In the middle of a seabed lander, a hook holds up a ballast slab until a wire link corrodes through by electric current. This part carries the hook's supports, the link's post, the cathode and four cable connectors, and insulates them from the frame.

Datum: x and y from the ballast's eye; z = 0 at the part's underside.

- Rests on two metal flanges, x = ±63 to ±103. M8 bolts at x = ±82, y = ±125 and ±220.
- Rails stand at y = ±245, posts at x = ±150.
- The eye, a ring 45 mm wide across x and 10 mm thick, reaches up to z = 8 in the middle.
- The hook, 8 mm thick, reaches down at y = −40 and swings to about y = −79.
- Hook supports: M6 at x = ±13, y = −70 and 30. Link post: M6 at x = 6, y = −213 and −187.
- Cathode: M5 at x = 66, y = −192 and −168. Cable clips: M5 at (−69, −150), (77, −70), (0, 114), (0, 171).
- Load in a hard landing: 2.4 kN down through the hook supports, 0.5 kN up at the link post.
- 12 a year.

The part must insulate in sea water and carry 2.4 kN between two flanges. PVC sheet does both, and at 12 a year every opening and hole is milled from one side.

Each half carries 1,200 N from the bolts at x = 82 to the hook support at x = 13, which is 83 N·m. Suppose only the strip under the 124 mm long support works. Less the eye's window and two screw holes, 79 mm remain. At 20 mm thick the stress is 83,000/(79 × 20²/6) = 16 MPa, about a third of PVC's strength. On the centre line, window and slot interrupt 111 mm of the width and the moment must pass round them, so the first plate gets a proof load.

The outline is 220 × 480 mm, which covers the flanges and stays 5 mm clear of each rail. A 54 × 32 mm window takes the eye. From it a 13 mm slot runs to y = −95, so the hook swings free with 2.5 mm on each side.

CAD program (build123d, mm):

```python
"""Release plate."""

import math
from build123d import *

GAUGE = 21  # from the heel of an angle to its line of holes
PLATE, PLATE_CORNER_R = (220, 480, 20), 6
PLATE_BOLT_Y, LOWER_CROSS_X = 220, 103  # LOWER_CROSS_X: heel of each angle whose flange carries the plate
PLATE_BOLT_SPOTS = [(x * (LOWER_CROSS_X - GAUGE), y * PLATE_BOLT_Y) for x in (-1, 1) for y in (-1, 1)]
EYE_WINDOW, HOOK_SLOT, WINDOW_R = (54, 32), (13, 95), 5
PIVOT_Y = -40
HOOK_T = 7.94
CHEEK_T = 15
CHEEK_GAP = 11
CHEEK_SCREW_Y = (-30, 70)
LINK_Y = -200
LINK_POST = (20, 44, 30)
LINK_POST_PITCH = 26
CATHODE_SPOT = (46, -180)
CATHODE_PITCH = 24
CATHODE_HOLE_X = -20
P_CLIP_REACH = 19
CONNECTOR_SPOTS = {  # on the plate: middle, and the way from the clip's screw to it
    "Electrode socket": ((-50, -150), 0), "Burn coupling": ((58, -70), 180), "Transducer coupling": ((0, 95), 270), "Power coupling": ((0, 190), 90)}
SEAT_Y = 125
CLEAR = {4: 4.5, 5: 5.5, 6: 6.6, 8: 9, 10: 11}


def polar(radius, degrees):
    return radius * math.cos(math.radians(degrees)), radius * math.sin(math.radians(degrees))


def pierce(spots, diameter):
    """Round holes in the open sketch."""
    with Locations(*spots):
        Circle(diameter / 2, mode=Mode.SUBTRACT)


CHEEK_X = (CHEEK_GAP + CHEEK_T) / 2
CHEEK_SPOTS = [(side * CHEEK_X, PIVOT_Y + y) for side in (-1, 1) for y in CHEEK_SCREW_Y]
LINK_POST_X = (LINK_POST[0] - HOOK_T) / 2
LINK_POST_SPOTS = [(0, -LINK_POST_PITCH / 2), (0, LINK_POST_PITCH / 2)]
CATHODE_SPOTS = [(CATHODE_HOLE_X, -CATHODE_PITCH / 2), (CATHODE_HOLE_X, CATHODE_PITCH / 2)]
SEAT_SPOTS = [(x, math.copysign(SEAT_Y, y)) for x, y in PLATE_BOLT_SPOTS]
PLATE_POST_SPOTS = [(LINK_POST_X + x, LINK_Y + y) for x, y in LINK_POST_SPOTS]
P_CLIP_SPOTS = [tuple(Vector(spot) - polar(P_CLIP_REACH, turn))[:2] for spot, turn in CONNECTOR_SPOTS.values()]
PLATE_TAPPED_SPOTS = [(CATHODE_SPOT[0] - x, CATHODE_SPOT[1] - y) for x, y in CATHODE_SPOTS] + P_CLIP_SPOTS

with BuildPart() as plate:
    with BuildSketch():
        RectangleRounded(*PLATE[:2], PLATE_CORNER_R)
        RectangleRounded(*EYE_WINDOW, WINDOW_R, mode=Mode.SUBTRACT)
        RectangleRounded(*HOOK_SLOT, WINDOW_R, align=(Align.CENTER, Align.MAX), mode=Mode.SUBTRACT)
        pierce(PLATE_BOLT_SPOTS + SEAT_SPOTS, CLEAR[8])
        pierce(CHEEK_SPOTS + PLATE_POST_SPOTS, CLEAR[6])
        pierce(PLATE_TAPPED_SPOTS, 5)  # M5
    extrude(amount=PLATE[2])

result = plate.part
```
